Datum: the front seat, a spacer's ring face from 110 to 117 diameter. Distances run rearward.
- Ring gear that turns a hollow tube in a robot's wrist.
- The tube is ground to 110.012 outside and ends at 2.8. It has twelve M4 threads, for 12.9 screws, and three 4 mm pins, all on a 100.4 circle. Both are evenly spaced, each pin midway between two threads.
- An 88 mm tube turns separately inside.
- Pinion: 20 teeth, module 1.5, 20°, axis 90 away, teeth from −0.5 to 14.5.
- The gear also carries a ball bearing, 120 × 136 × 8, from 15 to 23.
- Other gears of similar size turn in front of −2 and behind 16. The rear one is hollow to 136 diameter for the bearing.
- Peak 240 N m, up to 120 rpm, reversing, in grease. Little backlash.
- 300 a year.

A 90 mm centre distance asks for 2 × 90 / 1.5 − 20 = 100 teeth. The face is 14 wide, from 0 to 14, which leaves 2 to each neighbouring gear. Peak tooth load is 240 / 0.075 = 3.2 kN, or 152 MPa over face times module, so the teeth are case-hardened 16MnCr5.

A 3 mm deep register, ground to the tube's own size, centres the gear without play. The tube ends 0.2 short of the register's floor, so the gear seats on the spacer and the screws clamp through it.

The screws bear on a 6 mm web, and a 109 mm well behind it hides their heads inside the gear's rim. At 5.2 kN each they press the gear onto the spacer, at a mean radius of 57, and hold 12 × 5.2 × 0.15 × 57 = 530 N m; the pins add to that.

The bearing seat is ground 0.012 over 120, behind a 125 mm shoulder. The bore is 91, clear of the inner tube. The blank is turned from tube and hobbed before hardening.

The model, in build123d:

```python
"""Bend gear. The front seat, which is the brief's datum, lies at z = 143, and z runs rearward. The roll gear turns in front of it, the twist gear behind."""

from math import acos, atan2, cos, hypot, pi, radians, sin, tan
from typing import NamedTuple
from build123d import *

CLEARANCES = {3: 3.4, 4: 4.5, 5: 5.5, 6: 6.6, 8: 9, 10: 11, 12: 13.5, 16: 17.5, 20: 22}  # ISO 273, medium
COUNTERBORES = {3: 6, 4: 7.5, 5: 9.5, 6: 11, 8: 14, 10: 17.5, 12: 20, 16: 26}
POINT = tan(radians(31))  # depth of a drill's point, by its radius


class Holes(NamedTuple):
    """Like holes that start in one face, whose z points out of the metal."""
    face: Plane
    spots: list
    d: float  # drill or reamer
    depth: float
    through: bool = False
    thread: tuple = None  # size, pitch, length
    sink: tuple = None  # counterbore or spot face: diameter, and how far it rises above the face
    reamed: bool = False
    slot: list = None  # the outline of a milled slot of the same width and depth


def clearance(face, spots, size, grip, sunk=0):
    """Screw holes; the heads bear on the face, which lies `sunk` below the surface."""
    return Holes(face, spots, CLEARANCES[size], grip, True, sink=(COUNTERBORES[size], sunk) if sunk else None)


def polar(r, angle):
    return (r * cos(radians(angle)), r * sin(radians(angle)))


def circle_of(count, r, start=0):
    return [polar(r, start + 360 * k / count) for k in range(count)]


def up(z, frame=Plane.XY):
    """The face at z in a frame, looking along +z."""
    return frame.offset(z)


def runs(circles):
    """The straight runs of a belt: start, end, and the direction of the outward normal."""
    lines = []
    for (u, v, r), (s, t, q) in zip(circles, circles[1:] + circles[:1]):
        normal = atan2(t - v, s - u) - acos((r - q) / hypot(s - u, t - v))
        lines.append(((u + r * cos(normal), v + r * sin(normal)), (s + q * cos(normal), t + q * sin(normal)), normal))
    return lines


def chamfered(profile):
    """A turned profile (r, z) or (r, z, chamfer), with its chamfers as points."""
    points = []
    for before, (r, z, *size), after in zip(profile[-1:] + profile, profile, profile[1:] + profile[:1]):
        for other in (before, after) if size else ():
            share = size[0] / hypot(other[0] - r, other[1] - z)
            points.append((r + (other[0] - r) * share, z + (other[1] - z) * share))
        points += [] if size else [(r, z)]
    return points


SLIP = 0.02
TIGHT = 0.006
BACKLASH = 0.05
BEND_SUPPORT, TWIST_SUPPORT = (60, 68, 8), (47.5, 60, 13)  # ball bearings at the ring gears, thin-section and 61819: radii and width
BORE_R = 35
THIN = 8
BODY_BEARING = 70
TUBE_BEARING = 55
LAND = 2.5  # height of a shoulder at a bearing's ring
RING_BACKLASH = 0.03
RING_MODULE = 1.5
RING_TEETH = 100
RING_FACE = 14
RING_PILOT = 3
RING_TIP = RING_MODULE * (RING_TEETH + 2) / 2
RING_Z = {"Roll": 127, "Bend": 143, "Twist": 159}
ROLL_SEAT = 112
SUPPORT_SEATS = {"Bend": 158, "Twist": 183}
GEAR_SCREWS, GEAR_PINS, PIN_DEPTH = 12, 3, 7
GEAR_CIRCLES, GEAR_HEADS = {"Roll": 64.6, "Bend": 50.2, "Twist": 39.6}, {"Roll": 136.5, "Bend": 152, "Twist": 178}  # radius of the screws, and z under their heads
TUBES = {"Roll": (59.5, BODY_BEARING, ROLL_SEAT + THIN), "Bend": (45.5, TUBE_BEARING, RING_Z["Bend"]), "Twist": (BORE_R, 44, RING_Z["Twist"] + THIN)}  # bore, outside, where the ring gear's register begins
REGISTERS = {name: outside + TIGHT * (name != "Twist") for name, (_, outside, _) in TUBES.items()}  # a ring gear is ground to its tube's own size


def pin_holes(face, r, start, depth=PIN_DEPTH + 1, through=False):
    return Holes(face, circle_of(GEAR_PINS, r, start + 180 / GEAR_SCREWS), 4, depth, through)


GEAR_HOLES = {name: [clearance(up(head), circle_of(GEAR_SCREWS, GEAR_CIRCLES[name]), 4, head - TUBES[name][2] - RING_PILOT, sunk=sunk), pin_holes(up(head + sunk), GEAR_CIRCLES[name], 0, head + sunk - TUBES[name][2] - RING_PILOT, True)]
              for name, head in GEAR_HEADS.items() for sunk in [max(RING_Z[name] + RING_FACE - head, 0) * (name == "Roll")]}


def ring_gear_profile(name):
    """The bend gear runs in a ball bearing in the twist gear, and that in one in the forearm; both outer rings find their own place along the axis.
    The twist gear slides over the first by hand, on retaining compound, so that no press acts through its balls."""
    inside, outside, start = TUBES[name]
    front, back, register = RING_Z[name], RING_Z[name] + RING_FACE, REGISTERS[name]
    nose = {"Roll": [(register, start, 0.5), (outside + LAND, start, 0.3), (outside + LAND, front)], "Bend": [(register, start, 0.5)],
            "Twist": [(register, start, 0.5), (BEND_SUPPORT[1] + SLIP, start), (BEND_SUPPORT[1] + SLIP, front, 0.5)]}[name]
    tail = [(inside, back, 0.5)]
    if name in SUPPORT_SEATS:
        (r, _, width), seat, well = BEND_SUPPORT if name == "Bend" else TWIST_SUPPORT, SUPPORT_SEATS[name], GEAR_CIRCLES[name] + 4.3
        tail = [(r + LAND, back), (r + LAND, seat), (r + TIGHT, seat), (r + TIGHT, seat + width, 0.5), (well, seat + width, 0.5), (well, GEAR_HEADS[name]), (inside, GEAR_HEADS[name], 0.5)]
    return [*nose, (RING_TIP, front, 0.5), (RING_TIP, back, 0.5), *tail, (inside, start + RING_PILOT), (register, start + RING_PILOT)]


def loop(circles, frame=Plane.XY):
    edges, lines = [], runs(circles)
    at = lambda u, v: frame.from_local_coords((u, v, 0))
    for (u, v, r), (_, start, before), (end, onward, after) in zip(circles, lines[-1:] + lines, lines):
        if abs(r) > 1e-6:
            turn = (after - before) % (2 * pi) if r > 0 else -((before - after) % (2 * pi))
            edges.append(Edge.make_three_point_arc(at(*start), at(u + r * cos(before + turn / 2), v + r * sin(before + turn / 2)), at(*end)))
        edges.append(Edge.make_line(at(*end), at(*onward)))
    return Wire(edges)


def outline(circles, frame=Plane.XY):
    return Face(loop(circles, frame))


def section(profile):
    """The half section of a turned piece, to be revolved about z."""
    return Face(Wire.make_polygon([(r, 0, z) for r, z in chamfered(profile)]))


def prism(circles, start, end, frame=Plane.XY):
    return Solid.extrude(outline(circles, frame.offset(start)), frame.z_dir * (end - start))


def hole_cutter(holes):
    r, flat = holes.d / 2, holes.through or holes.sink and not holes.sink[1]
    profile = [(0, 0), (r, 0), (r, -holes.depth - 0.01 * holes.through), (0, -holes.depth - 0.01 * holes.through - (0 if flat else r * POINT))]
    if holes.reamed and holes.d > 13 and not holes.through:  # a large reamer leaves a step above the drill's cone
        profile[2:] = [(r, 0.5 - holes.depth), (r - 0.25, 0.5 - holes.depth), (r - 0.25, -holes.depth), (0, -holes.depth - (r - 0.25) * POINT)]
    if holes.thread:
        size, _, length = holes.thread
        profile[1:2] = [(size / 2, 0), (size / 2, -length), (r, -length)]
        profile = [(0, 0), (size / 2, 0), (size / 2, -length - 0.01), (0, -length - 0.01)] if holes.through else profile
    if holes.sink and holes.sink[1]:
        profile[0:1] = [(0, holes.sink[1] + 0.01), (holes.sink[0] / 2, holes.sink[1] + 0.01), (holes.sink[0] / 2, 0)]
    return Solid.revolve(section(profile), 360, Axis.Z)


def drill(*patterns):
    """Feature: cuts patterns of holes into the part that is being built."""
    cutters = [hole_cutter(holes) for holes in patterns]
    cut(*[cutter.moved(holes.face.location * Pos(*spot)) for holes, cutter in zip(patterns, cutters) for spot in holes.spots],
        *[prism(holes.slot, -holes.depth, 0, holes.face) for holes in patterns if holes.slot])


def cut(*solids):
    """Feature: takes solids away."""
    add(list(solids), mode=Mode.SUBTRACT)


def flank(module, teeth, backlash, foot, top):
    """Half of the gap between two involute teeth, whose middle lies on +x: radius and angle, from the foot to the top."""
    pitch, pressure = module * teeth / 2, radians(20)
    base = pitch * cos(pressure)
    involute = lambda r: tan(acos(min(base / r, 1))) - acos(min(base / r, 1))
    start = max(base, pitch - foot)
    points = [(r, (pi * module / 2 + backlash) / 2 / pitch + involute(r) - involute(pitch)) for r in (start + (pitch + top - start) * (k / 5) ** 1.3 for k in range(6))]
    return ([(pitch - foot, points[0][1])] if start > pitch - foot else []) + points


def gap_wire(points):
    """Both flanks and the root, from points (x, y) of one flank."""
    sides = [[(x, way * y, 0) for x, y in points] for way in (1, -1)]
    return Wire([Edge.make_spline(sides[0]), Edge.make_line(sides[0][-1], sides[1][-1]), Edge.make_spline(sides[1][::-1]), Edge.make_line(sides[1][0], sides[0][0])])


def spur_teeth(module, teeth, start, end, backlash=BACKLASH):
    """Feature: hobbed teeth, with a gap on +x."""
    gap = Face(gap_wire([(r * cos(a), r * sin(a)) for r, a in flank(module, teeth, backlash, 1.25 * module, 1.2 * module)]))
    with PolarLocations(0, teeth):
        add(Solid.extrude(gap.moved(Pos(0, 0, start)), (0, 0, end - start)), mode=Mode.SUBTRACT)


name = "Bend"

with BuildPart() as gear:
    revolve(section(ring_gear_profile(name)), Axis.Z)
    drill(*GEAR_HOLES[name])
    spur_teeth(RING_MODULE, RING_TEETH, RING_Z[name], RING_Z[name] + RING_FACE, RING_BACKLASH)

result = gear.part
```
